Lower end of a prosthetic ankle's linear actuator, through which the rod comes out. Measure z upward along the axis from the lower rod end's centre at mid-stroke.

- The barrel above, 40 mm outside, has an M36 × 1 internal thread 8 mm long that starts at its end face, z = 139.
- A gland closes the tube from below: M22 × 1, 8 mm long, with a 27 mm shoulder at z = 101.
- The rod's head, 20 mm in diameter, slides inside and lands on the gland at the end of its stroke, with up to 1,200 N. A plastic guide shoe above the head, 20.6 mm in diameter, follows it into the tube.
- A plastic liner, 32.6 mm in diameter, stands on the tube's inner floor at z = 140. Its bore is 21 mm, and on one side a 6 mm slot runs right through its wall.
- A switch cover's end wall, 12.4 mm wide, stands on one side of the tube from z = 137.1 to 138.3. It is hollowed to a 38.4 mm circle about the axis.
- Air must pass as the rod moves, and the tube has to be tightened from below.
- Dry, indoor use; ten pieces a year.

Two concentric threads and a bore call for the lathe. 6061 is strong enough and takes an anodised finish.

The tube is 25 mm outside and 21 mm inside, which gives the rod's head 0.5 mm all round and the guide shoe 0.2 mm. Its foot widens to 27 mm to meet the gland. At the top a 38 mm rim seats on the barrel, and above it a threaded cup with a 33 mm bore takes the liner.

When the rod lands, its force runs up the tube's wall and through the upper thread. The thinnest ring is at that thread's relief, 34.6 mm outside and 33 inside: 85 mm², so 1,200 N makes 14 MPa.

Two 2.5 mm holes through the cup's floor let the air pass and take a pin spanner for tightening. By themselves they would breathe only if one ended up under the liner's slot, which each does over just 33° of a turn, and nothing in the part sets where the thread starts. So the cup's floor has a ring groove 2 mm wide and 0.5 mm deep on the holes' 30 mm circle. This joins both holes to the slot wherever the thread stops, and leaves 2 mm of floor. Four shallow grooves band the outside and leave at least 1.4 mm of wall.

CAD program (FreeCAD, mm):

```python
"""Guide tube."""

import math

import FreeCAD as App
import Part
from FreeCAD import Vector

GLAND_TOP = 109
GLAND_THREAD = 22
GUIDE_D, GUIDE_BORE, GUIDE_END, LIP_D, LIP_TOP = 25, 21, 101, 27, (107, 109)
GUIDE_BANDS, BAND_W, BAND_DEPTH = [(101.8, LIP_D), (105, LIP_D), (124.5, GUIDE_D), (129, GUIDE_D)], 1.1, 0.6
BARREL_D = 40
BARREL_END = 139
BARREL_THREAD = 36
PLUG_FLANGE, PLUG_FLOOR, PLUG_TOP, PLUG_BORE = 137.5, 140, 146, 33


def ring(pcd, count, start):
    return [(pcd / 2 * math.cos(a), pcd / 2 * math.sin(a)) for a in (math.radians(start + 360 * k / count) for k in range(count))]


def section(outside, inside):
    """The half section of a turned piece, from its outside and its bore as (radius, z), both upward."""
    points = [Vector(r, 0, z) for r, z in [*outside, *reversed(inside)]]
    return Part.Face(Part.makePolygon([*points, points[0]]))


def bore(places, d, depth):
    """Holes that run down the z of each place."""
    return [Part.makeCylinder(d / 2, depth, place - Vector(0, 0, depth)) for place in places]


GUIDE_OUT = [(LIP_D / 2 - 0.3, GUIDE_END), (LIP_D / 2, GUIDE_END + 0.3), (LIP_D / 2, LIP_TOP[0]), (GUIDE_D / 2, LIP_TOP[1]), (GUIDE_D / 2, PLUG_FLANGE), (BARREL_D / 2 - 1, PLUG_FLANGE),
             (BARREL_D / 2 - 1, BARREL_END), (BARREL_THREAD / 2, BARREL_END), (BARREL_THREAD / 2, PLUG_TOP - 0.6), (BARREL_THREAD / 2 - 0.6, PLUG_TOP)]
GUIDE_IN = [(GLAND_THREAD / 2, GUIDE_END), (GLAND_THREAD / 2, GLAND_TOP + 0.5), (GUIDE_BORE / 2, GLAND_TOP + 0.5), (GUIDE_BORE / 2, PLUG_FLOOR - 0.5), (GUIDE_BORE / 2 + 0.5, PLUG_FLOOR), (PLUG_BORE / 2, PLUG_FLOOR), (PLUG_BORE / 2, PLUG_TOP)]
GUIDE_RELIEF = (BARREL_END, BARREL_END + 1.5, BARREL_THREAD - 1.4)  # the thread's relief: from, to, diameter
GUIDE_VENTS, VENT_D = ring(30, 2, 90), 2.5  # breathers, which also take a pin spanner
VENT_GROOVE = (PLUG_FLOOR - 0.5, PLUG_FLOOR, 28, 32)  # joins the breathers to the liner's slot wherever the thread stops: from, to, inner and outer diameter


def groove(z0, z1, d, out):
    base = Vector(0, 0, z0)
    return Part.makeCylinder(out / 2, z1 - z0, base).cut(Part.makeCylinder(d / 2, z1 - z0, base))


turned = section(GUIDE_OUT, GUIDE_IN).revolve(Vector(0, 0, 0), Vector(0, 0, 1), 360)
guide = Part.makeSolid(turned.Shells[0])
for z, d in GUIDE_BANDS:
    guide = guide.cut(groove(z, z + BAND_W, d - 2 * BAND_DEPTH, d + 1))
guide = guide.cut(groove(*GUIDE_RELIEF, BARREL_THREAD + 0.2))
guide = guide.cut(groove(*VENT_GROOVE))
for vent in bore([Vector(x, y, PLUG_FLOOR) for x, y in GUIDE_VENTS], VENT_D, PLUG_FLOOR - PLUG_FLANGE):
    guide = guide.cut(vent)

result = guide.removeSplitter()
Part.show(result)
```
